This gear is an idler stage that turns freely at 1,600 rpm on a slower acetal output shaft of 5.4 mm, inside a small greased gearbox. Heights run along that shaft from the case's outer face: a 15-tooth gear (module 0.5, shifted +0.5) drives it from an axis 11.25 mm away, between 5.9 and 10.6, and it must drive a 30-tooth wheel (shifted -0.5) on the same distant axis, between 11.95 and 13.75, each stage giving 2:1. It rests on a case shoulder at 7.4, the shaft's own wheel begins at 14.25, and stall puts 13 N·mm through it; 100,000 a year.

Each 2:1 stage over an 11.25 mm centre distance at module 0.5 fixes the pair: 30 teeth to receive the drive, 15 to pass it on. Moulding both in one piece carries the torque between them without a joint.

PA6 is chosen because the gear slides on an acetal shaft, and unlike plastics wear less on each other. The bore is 5.6 mm, 0.2 over the shaft.

That bore leaves little under the small teeth. Shifting them outward by half a module puts their root at 3.325 mm radius, so 0.5 mm of wall remains; unshifted it would be under 0.3. The large wheel is shifted inward to match.

The wheel is 2.8 mm thick. The small gear runs up to 14.15, past the full face of its mate. At stall its teeth carry 13 / 3.75 = 3.5 N. There is 0.1 mm of float at each end.

The model, in CadQuery:

```python
"""Second gear. Turns freely on the output shaft."""

import math
import cadquery as cq

MODULE, PRESSURE, SHIFT, BACKLASH = 0.5, 20, 0.5, 0.1
SMALL_TEETH = 15
LARGE_TEETH = 30
TOOTH = {SMALL_TEETH: (1, 1.35), LARGE_TEETH: (1.2, 1.25)}
RUN = 0.2  # running clearance on a diameter
SECOND_Z = (7.5, 10.3, 14.15)
SHAFT_D = 5.4


def polar(radius, angle):
    return radius * math.cos(angle), radius * math.sin(angle)


def involute(angle):
    return math.tan(angle) - angle


def half_tooth(teeth, shift, radius):
    """Half the angle that a tooth takes up at this radius. The wheels, shifted inward, carry the backlash."""
    pressure, pitch = math.radians(PRESSURE), MODULE * teeth / 2
    thickness = MODULE * (math.pi / 2 + 2 * shift * math.tan(pressure)) - (BACKLASH if shift < 0 else 0)
    return thickness / (2 * pitch) + involute(pressure) - involute(math.acos(min(pitch * math.cos(pressure) / radius, 1)))


def gear_outline(z, teeth, shift):
    """Involute teeth at this height, the first one on +X."""
    pitch = MODULE * teeth / 2
    tip, root = pitch + MODULE * (shift + TOOTH[teeth][0]), pitch + MODULE * (shift - TOOTH[teeth][1])
    start = pitch * math.cos(math.radians(PRESSURE))
    middle = 0.6 * start + 0.4 * tip
    at_start, at_middle, at_tip = [half_tooth(teeth, shift, r) for r in (start, middle, tip)]
    step = 2 * math.pi / teeth

    outline = cq.Workplane("XY", origin=(0, 0, z)).moveTo(*polar(root, -at_start))
    for i in range(teeth):
        a = i * step
        outline = (
            outline.lineTo(*polar(start, a - at_start))
            .threePointArc(polar(middle, a - at_middle), polar(tip, a - at_tip))
            .lineTo(*polar(tip, a + at_tip))
            .threePointArc(polar(middle, a + at_middle), polar(start, a + at_start))
            .lineTo(*polar(root, a + at_start))
            .threePointArc(polar(root, a + step / 2), polar(root, a + step - at_start))
        )
    return outline.close()


low, middle, top = SECOND_Z
result = (
    gear_outline(low, LARGE_TEETH, -SHIFT)
    .extrude(middle - low)
    .union(gear_outline(middle, SMALL_TEETH, SHIFT).extrude(top - middle))
    .cut(cq.Workplane("XY").circle((SHAFT_D + RUN) / 2).extrude(top))
)
```
